A robot's waste compartment has a cubic-looking frame, 400 x 400 mm in plan, that customers want rearranged from time to time. Its horizontal members fit between 20 mm corner connectors whose faces are 360 mm apart. An M5 x 12 screw enters each end on the axis, through a 2.4 mm connector wall.

Walls, roof, a shelf, hinges and mounts fasten anywhere along the members, with M4 screws. In the worst place, two lower members carry the 11 kg compartment on supports 120 mm either side of mid-length, while the weight arrives at the corners, 190 mm from the middle. The frame is seen and touched indoors. Eight go into each compartment, up to 16,000 a year, called off in small lots.

Layouts that change and small lots call for stock slotted profile, with no tooling and no fixed hole pattern. I take the 20 x 20 section with a 6 mm slot in all four faces, so one part serves in all eight positions.

The load is light. A quarter of 108 N, 70 mm outside a support, gives 1.9 N·m. The outer lips of the section alone, without its core, keep the stress under 6 MPa.

The bar is sawn to 360 mm. Its 4.2 mm core hole is already the right size for M5, so each end is only tapped, 14 mm deep. The screw reaches in 9.6 mm and cannot bottom. Anodising keeps the visible metal clean under hands and cloths.

CAD program (FreeCAD, mm):

```python
"""Rail, drawn upright: its length runs along z, and z = 0 is its mid-length."""

import FreeCAD as App
import Part
from FreeCAD import Vector

SLOT_W, SLOT_LIP, SLOT_ROOM_W, SLOT_DEPTH = 6.2, 1.6, 11, 6  # slot 6 of the 20 series
RAIL, RAIL_BORE, RAIL_THREAD = 20, 4.2, 14
BOX_W = 400
RAIL_L = BOX_W - 2 * RAIL
SIDES = (-1, 1)


def outline(*corners):
    """A closed outline through (u, v)."""
    points = [Vector(u, v, 0) for u, v in corners]
    return Part.Face(Part.makePolygon(points + points[:1]))


def both_sides(*corners):
    """The corners of a right half, and their mirror images."""
    return [*corners, *[(-u, v) for u, v in reversed(corners)]]


def blind_thread(d, depth, origin, axis):
    """A tapped hole from origin along axis."""
    return Part.makeCylinder(d / 2, depth, origin, axis)


def t_slot():
    """Slot 6 in a face on y = 0, reaching toward -y."""
    return outline(*both_sides((SLOT_W / 2, 1), (SLOT_W / 2, -SLOT_LIP), (SLOT_ROOM_W / 2, -SLOT_LIP), (SLOT_ROOM_W / 2, -3.4), (2.9, -SLOT_DEPTH)))


length = RAIL_L
slots = 4

bar = Part.makeBox(RAIL, RAIL, length, Vector(-RAIL / 2, -RAIL / 2, -length / 2))
bar = bar.makeFillet(1.5, [e for e in bar.Edges if e.BoundBox.ZLength > length / 2])

slot = t_slot().translated(Vector(0, RAIL / 2, -length / 2)).extrude(Vector(0, 0, length))
for k in range(slots):
    bar = bar.cut(slot.rotated(Vector(0, 0, 0), Vector(0, 0, 1), 180 + 90 * k))

bar = bar.cut(Part.makeCylinder(RAIL_BORE / 2, length, Vector(0, 0, -length / 2)))
for s in SIDES:
    bar = bar.cut(blind_thread(5, RAIL_THREAD, Vector(0, 0, s * length / 2), Vector(0, 0, -s)))

result = bar
Part.show(result)
```
